- A drone's polyethylene tank is bolted down on two round rails. This piece keeps the bolts tight although the plastic creeps.
- Datum: the bolt's axis and the rail's top.
- Rails: 6061 tube, 18 mm across with a 1.5 mm wall. The bolt passes through both walls, in 5.5 mm holes, to a nut underneath.
- The tank rests on the rail and is 26 mm high at the bolt. A moulded tube runs through it there, 11 mm in bore at the bottom and 12 mm at the top.
- Above, the bolt stands in a groove 34 mm wide.
- Bolt: M5, with a washer 10 mm across; about 2 kN of preload.
- Tank, liquid and batteries: 31 kg on four bolts, with shocks of 3 g.
- Rinse water and chemicals run into the tube.
- 800 a year.

Polyethylene squeezed by a bolt slowly gives way, and the preload goes with it. A metal sleeve that stands on the rail takes the clamping force instead.

It is turned from 6061 bar and anodised. The body is 10 mm across with a 5.5 mm bore. Its 55 mm² section carries 2 kN with 37 MPa. It is 27 mm long under the flange, 1 mm more than the nominal height of the tank. A 26 mm body would leave nothing for the moulding, whose height can vary by some 0.3 mm: on a high tank the flange would press on plastic and the foot hang clear of the rail, and a low tank would sit loose. An EPDM ring under the flange, 10.5 mm in bore, 17 mm across and 1.5 mm thick, fills the gap. It is squeezed to about 1 mm, or to between 0.7 and 1.3 mm as the moulding varies, so it presses on every tank while the foot stands on the rail. The body has 0.5 mm of room all round at the bottom of the moulded tube and 1 mm at the top, which takes up moulding tolerance.

The flange, 17 mm across and 2 mm thick, overlaps the tube's 12 mm mouth by 2.5 mm all round and gives the washer a flat seat. A small chamfer at the foot helps it in. On the round rail the foot touches only along two short lines, one on each side of the bolt, and beds in, so the bolts need retightening after the first flights.

The hollow rail is too weak for the preload. Squeezed across by 2 kN, its wall, at a mean radius of 8.25 mm, bends under the load with 2000 × 8.25 / π = 5,250 N mm. Even if 30 mm of the tube's length share that, the 1.5 mm wall sees about 470 MPa, and 6061-T6 yields at about 275 MPa. Left hollow, the rail dents and the preload drops. The rail's designer is therefore asked for an aluminium plug glued into its 15 mm bore at each bolt, 30 mm long and cross-drilled 5.5 mm. The plugs must be in before the sleeves are fitted.

CAD program (OpenSCAD, mm):

```openscad
// Tank sleeve. Stands on the rail, in a tube through the tank, and takes the bolt's clamping force.
//
// z = 0 is the flange's underside, 27 mm above the rail's top; z points up.

$fn = 96;

CLEAR_5 = 5.5;
LEAD_IN = 0.4;
RAIL_D = 18;
RAIL_Z = 300;
TANK_SHOULDER = RAIL_Z + RAIL_D / 2;
GROOVE_Z = 335;
TANK_SLEEVE_D = 10;
SEAL_T = 1;  // the EPDM ring between flange and tank, squeezed from 1.5; it takes up the moulding's height

SLEEVE_FLANGE = 17;
SLEEVE_FLANGE_T = 2;
TANK_SLEEVE_L = GROOVE_Z - TANK_SHOULDER + SEAL_T;
SLEEVE_OUTSIDE = [
    [TANK_SLEEVE_D / 2 - LEAD_IN, -TANK_SLEEVE_L],
    [TANK_SLEEVE_D / 2, LEAD_IN - TANK_SLEEVE_L],
    [TANK_SLEEVE_D / 2, 0],
    [SLEEVE_FLANGE / 2, 0],
    [SLEEVE_FLANGE / 2, SLEEVE_FLANGE_T]
];

eps = 0.01;

module sleeve() {
    difference() {
        rotate_extrude()
            polygon(concat([[0, -TANK_SLEEVE_L]], SLEEVE_OUTSIDE, [[0, SLEEVE_FLANGE_T]]));
        translate([0, 0, -TANK_SLEEVE_L - eps])
            cylinder(d = CLEAR_5, h = TANK_SLEEVE_L + SLEEVE_FLANGE_T + 2 * eps);
    }
}

sleeve();
```
